- Grips the floor for one of two driven wheels on a 2 kg robot vacuum cleaner.
- Wheel rim: 19 mm wide, 57.2 mm across at one end and tapering to 56.8 mm at the other. Six keys run along it and taper the same way: 2 mm wide and out to radius 29.3 mm at the large end, 1.6 mm and 29.1 mm at the small end.
- Fitted rolling diameter: 65 to 67 mm.
- A fixed case stands 1 mm beyond one end of the rim.
- Load 7 N; torque 0.1 N m steady and 0.3 N m at peak, both ways.
- Hard floors, short carpet and strips 5 mm high; dry, with dust and hair.
- It must go on without glue.
- 100,000 a year.

Grip without glue calls for an elastic ring that is stretched on. I choose TPE: it is injection-moulded like any thermoplastic, without the curing time of rubber.

The bore tapers with the rim and is 1.3 mm smaller, a stretch of 2.3 %. As moulded the tyre is 65 mm across; stretching adds about 1 mm, which stays within the limit. Six grooves fit over the rim's keys. At peak they share 0.3 N m / 29 mm = 10 N, under 2 N each, so the tyre can't creep round.

For strips and carpet the tread has two rows of 24 notches, 2.8 mm wide at the tyre's sides, 2.5 mm at their inner ends, and just under 1.5 mm deep. The rows are staggered by half a pitch, and a 3 mm band between them stays whole. Where a notch lies over a key groove, 1.5 mm of material remains. The width is 19 mm, flush with the rim, so the tyre stays clear of the case.

The part in FreeCAD (millimetres):

```python
"""Tyre."""

import math
import FreeCAD as App
import Part
from FreeCAD import Vector

DRAFT = 1
DEEP_DRAFT = 0.6
TYRE_D = 65
TYRE_W = 19
HUB_D = 57
TYRE_STRETCH = 1.1
BLOCKS = 24

ORIGIN = Vector(0, 0, 0)
X = Vector(1, 0, 0)
Z = Vector(0, 0, 1)


def tan(degrees):
    return math.tan(math.radians(degrees))


def pad(length, width, height, draft=DRAFT):
    """A centred rectangular block standing on z = 0; it narrows on the way up by the draft."""
    x, y, inset = length / 2, width / 2, height * tan(draft)
    block = Part.makeWedge(-x, 0, -y, -y + inset, -x + inset,
                           x, height, y, y - inset, x - inset)
    block.rotate(ORIGIN, X, 90)  # a wedge narrows along y
    return block


def polar(shape, radius, count):
    """Copies of a shape, evenly spaced on a circle about z."""
    moved = shape.translated(Vector(radius, 0, 0))
    return [moved.rotated(ORIGIN, Z, i * 360 / count) for i in range(count)]


def spin(points):
    """Revolves a section, drawn as (radius, height), about z."""
    corners = [Vector(x, 0, z) for x, z in points]
    section = Part.Face(Part.makePolygon(corners + corners[:1]))
    return section.revolve(ORIGIN, Z, 360)


r, row = TYRE_D / 2, TYRE_W / 2 - 1.5

# one half with its row of tread grooves; the other half is turned by half a block
half = spin([(0, 0), (r - 1, 0), (r - 0.1, 1.5), (r, TYRE_W / 2), (0, TYRE_W / 2)])
half = half.cut(polar(pad(3.2, 2.8, row), r, BLOCKS))
other = half.mirror(Vector(0, 0, TYRE_W / 2), Z).rotated(ORIGIN, Z, 180 / BLOCKS)
tyre = half.fuse(other)

# it is stretched over the wheel
bore_r = (HUB_D - TYRE_STRETCH) / 2
bore = Part.makeCone(bore_r, bore_r - TYRE_W * tan(DEEP_DRAFT), TYRE_W)
tyre_keys = polar(pad(2.6 + 0.1, 2 + 0.1, TYRE_W, DEEP_DRAFT), HUB_D / 2 - 0.5, 6)
tyre = tyre.cut([bore] + tyre_keys)

result = tyre.removeSplitter()
Part.show(result)
```
